Each suspension arm of a cart-carrying robot rocks on one cross pin, which the owner must be able to replace.

- Pass through two steel side plates with reamed 20 mm bores, each 10 mm thick, their outer faces 44 mm apart.
- Serve as the journal for two lined bushes of 20 mm bore, together 23 mm long, between the plates.
- Leave room for a 1 mm shim ring outside the outer plate.
- Carry 2.5 kN across the axis, doubled for shocks.
- Allow 3.5 degrees of rocking each way, many times a day, without regreasing.
- Go in and come out from the outer side with hand tools.
- Reach no more than 6 mm beyond the inner plate, where an electronic unit stands.
- 800 a year; dry, dusty floors.

The bushes run dry, so the journal must be hard and smooth. I turn the pin from 16MnCr5, case-harden it to 58 HRC and grind it to 19.97 mm.

Strength is no concern. Taking 5 kN at the middle of a 34 mm span gives 42.5 N m, or 54 MPa. The bushes see 5,000 / (20 × 23) = 11 MPa.

A head 26 mm across and 4 mm thick stops the pin at the outer side and bears on the shim ring. At the other end a standard circlip holds it, so one pair of pliers frees it. The groove begins 45.2 mm from the head: 44 mm of plates, 1 mm of ring and 0.2 mm of play. It is 1.3 mm wide and 19 mm in diameter.

The tip ends 49 mm from the head, 4 mm beyond the inner plate and inside the 6 mm allowed. Its 0.8 mm chamfer leads it through the bushes without scraping their lining.

CAD program (FreeCAD, mm):

```python
"""Pivot pin."""

import FreeCAD as App
import Part
from FreeCAD import Vector

PIVOT_D = 20
CHEEK_T = 10
CHEEK_GAP = 24
SHIM_RING_T = 1  # or a thinner or thicker ring, to suit the plates beside it
CLEVIS_GRIP, CLEVIS_TIP = CHEEK_GAP + 2 * CHEEK_T + SHIM_RING_T + 0.2, 3.8


def turned(*points):
    """The half section (r, z) of a round piece."""
    corners = [Vector(x, 0, z) for x, z in points]
    return Part.Face(Part.makePolygon(corners + corners[:1]))


CIRCLIP = {12: (11.5, 1, 3.3, 1.8, 1.7, 3.4, 3.3), 20: (19, 1.2, 4, 2.6, 2, 4, 3.6)}  # DIN 471: groove, thickness, lug, back, plier hole, lug width, gap
d = PIVOT_D

r, (groove, clip, *_), end = d / 2 - 0.015, CIRCLIP[d], -CLEVIS_GRIP
pin = turned(
    (0, 4), (r + 2.5, 4), (r + 3, 3.5), (r + 3, 0), (r, 0), (r, end), (groove / 2, end), (groove / 2, end - clip - 0.1), (r, end - clip - 0.1),
    (r, end - CLEVIS_TIP + 0.8), (r - 0.8, end - CLEVIS_TIP), (0, end - CLEVIS_TIP),
).revolve(Vector(0, 0, 0), Vector(0, 0, 1), 360)

result = pin
Part.show(result)
```
